Eight of these per machine, 480 a year, carry two fixture blocks above a sliding table.

The table's top and the block's underside are 56 mm apart, and the four posts under one block must hold it level. Each post is fixed from both ends with M4 screws: from below through the table, reaching 8.5 mm past its top, and from above through the block, reaching 10 mm past its underside. The post's axis is 10 mm from the block's nearest edge, and nothing may stand out past that edge.

Someone may press on the work with 150 N, in the worst case all on one post. The table starts and stops several times a minute. Expect hand sweat and the odd splash of cleaning fluid.

Strength hardly matters here; equal length and a cheap piece do, at 480 a year. So it is a plain 8 mm round bar of 303 stainless steel, turned to 56 mm and tumbled. It needs no coating against sweat or cleaning fluid.

Both ends have an M4 thread 12 mm deep, so neither the 8.5 mm nor the 10 mm of screw can bottom before the joint is tight. The core holes go 2 mm deeper for the tap's lead, and still leave about 28 mm solid between them.

The weakest section is the end face, inside its chamfer: 150 N on a ring of 7 mm outside and 4 mm inside, 25.9 mm², is 6 MPa. At 4 mm radius the post stays 6 mm inside the block's edge. Both ends have a 0.5 mm chamfer, so that no burr tilts the block.

The model, in OpenSCAD:

```openscad
/* Nest post. */

$fn = 96;

POST_THREAD = 12;
NEST_POST = [8, 56, 4];
PITCH = [[3, 0.5], [4, 0.7], [5, 0.8], [6, 1], [8, 1.25], [10, 1.5], [16, 2]];
CHAMFER = 0.5;
eps = 0.01;

// A hole down from the origin.
module drill(d, depth) {
    translate([0, 0, -depth])
        cylinder(d = d, h = depth + eps);
}

module tap(m, depth, blind = false) {
    pitch = lookup(m, PITCH);
    drill(m, depth);
    if (blind)
        drill(m - pitch, depth + 3 * pitch);
}

module make_pin(d, length) {
    r = d / 2;
    rotate_extrude()
        polygon([
            [0, 0],
            [r - CHAMFER, 0],
            [r, CHAMFER],
            [r, length - CHAMFER],
            [r - CHAMFER, length],
            [0, length]
        ]);
}

module make_post(d, length, m) {
    difference() {
        make_pin(d, length);
        translate([0, 0, length])
            tap(m, POST_THREAD, blind = true);
        mirror([0, 0, 1])
            tap(m, POST_THREAD, blind = true);
    }
}

make_post(NEST_POST[0], NEST_POST[1], NEST_POST[2]);
```
